- One of a handed pair of arms that hold a chest screen out in front of a robot. 100 left-hand ones a year.
- Datum: robot's axis at the underside of its top deck; x to the left, y forward, z up.
- Deck: M5 screws come down through it at (10, 75) and (10, 105).
- Screen bracket: its ear's inner face lies at x 30.2. M4 screws enter from outside at y 218.3, z −60.6, and y 220.6, z −78.4.
- On the way the arm passes an upright slot in the skin, 8 wide and 37 high, centred on x 28, z −69.5.
- A guest leaning on the screen puts 75 N down on this arm, at y 269.
- Used indoors, partly in sight.

The load points down and the slot is narrow and upright, so a plate on edge suits both. I cut it from 4 mm S235, with one bend for the flange under the deck, and powder coat it.

The plate lies from x 26 to 30, which leaves 0.2 mm to the ear and 2 mm at each side of the slot. Where it passes the skin it is 32 mm deep. At y 140 the stress is only 75 × 129 / 683 = 14 MPa.

The flange works harder. The load's moment about the screws' middle is 75 × 0.179 = 13.4 N m. Over their 30 mm pitch, with half the weight added, the front screw pulls with about 485 N. At a lever of 16 mm, with half of the flange's 56 mm length helping, that is 104 MPa, under half of yield.

The deck's screws come from above, so the flange has holes for pressed M5 nuts. The M4 holes are tapped straight into the 4 mm plate.

The model, in CadQuery:

```python
"""Left screen arm. The origin lies on the robot's axis at the floor, 786 below the brief's datum, and y points backward."""

import cadquery as cq

BODY_R = 277
DECK_T = 3
TOP_Z = 789
SCREEN_AT, SCREEN_LEAN = (0, -269, 723), 7.5
MOUNT_X = 30
MOUNT_SCREWS = (50, 9)
SCREEN_ARM_T, SCREEN_ARM_YS = 4, (-118, -62)
SCREEN_ARM_SCREWS = [(x, y) for x in (-10, 10) for y in (-105, -75)]
CLINCH = {3: (4.2, 6.3, 1.5), 4: (5.4, 7.9, 2), 5: (6.4, 8.7, 2), 6: (8.7, 11, 4)}  # hole, body, height


def round_corner(body, direction, point, r):
    """Rounds the edge along direction whose middle is nearest to point."""
    return body.edges(direction).edges(cq.selectors.NearestToPointSelector(point)).fillet(r)


TOP_UNDER = TOP_Z - DECK_T
ON_SCREEN = cq.Location(SCREEN_AT, (1, 0, 0), 90 - SCREEN_LEAN)  # z toward the viewer, y up the screen
SCREEN_ARM_SPOTS = [
    (ON_SCREEN * cq.Location((0, s * MOUNT_SCREWS[1], -MOUNT_SCREWS[0]))).toTuple()[0][1:] for s in (-1, 1)
]  # y, z

(front, back), bend = SCREEN_ARM_YS, TOP_UNDER - 4 * SCREEN_ARM_T
y, z = [(a + b) / 2 for a, b in zip(*SCREEN_ARM_SPOTS)]
# a third number rounds that corner
side = [
    (back, TOP_UNDER),
    (front, TOP_UNDER),
    (front, bend),
    (front - 22, z + 16, 12),
    (y - 9, z + 16, 5),
    (y - 9, z - 16, 5),
    (front + 10, z - 16, 20),
    (back, bend - 14, 10),
]

# The section of bent sheet. The inside radius is one thickness.
inner_x, inner_z = MOUNT_X - SCREEN_ARM_T, TOP_UNDER - SCREEN_ARM_T
arm = (
    cq.Workplane("XZ")
    .polyline([
        (MOUNT_X, z - 20),
        (MOUNT_X, TOP_UNDER),
        (1, TOP_UNDER),
        (1, inner_z),
        (inner_x, inner_z),
        (inner_x, z - 20),
    ])
    .close()
    .extrude(BODY_R)
)
arm = round_corner(arm, "|Y", (MOUNT_X, -BODY_R / 2, TOP_UNDER), 2 * SCREEN_ARM_T)
arm = round_corner(arm, "|Y", (inner_x, -BODY_R / 2, inner_z), SCREEN_ARM_T)

profile = cq.Workplane("YZ").polyline([p[:2] for p in side]).close().extrude(2 * MOUNT_X, both=True)
for py, pz, r in (p for p in side if len(p) == 3):
    profile = round_corner(profile, "|X", (0, py, pz), r)
arm = arm.intersect(profile)

arm = arm.cut(
    cq.Workplane("XY", origin=(0, 0, TOP_UNDER))
    .pushPoints(SCREEN_ARM_SCREWS)
    .circle(CLINCH[5][0] / 2)
    .extrude(8, both=True)
)
arm = arm.cut(
    cq.Workplane("YZ", origin=(MOUNT_X, 0, 0))
    .pushPoints(SCREEN_ARM_SPOTS)
    .circle(4 / 2)
    .extrude(-SCREEN_ARM_T)
)  # tapped M4

result = arm
```
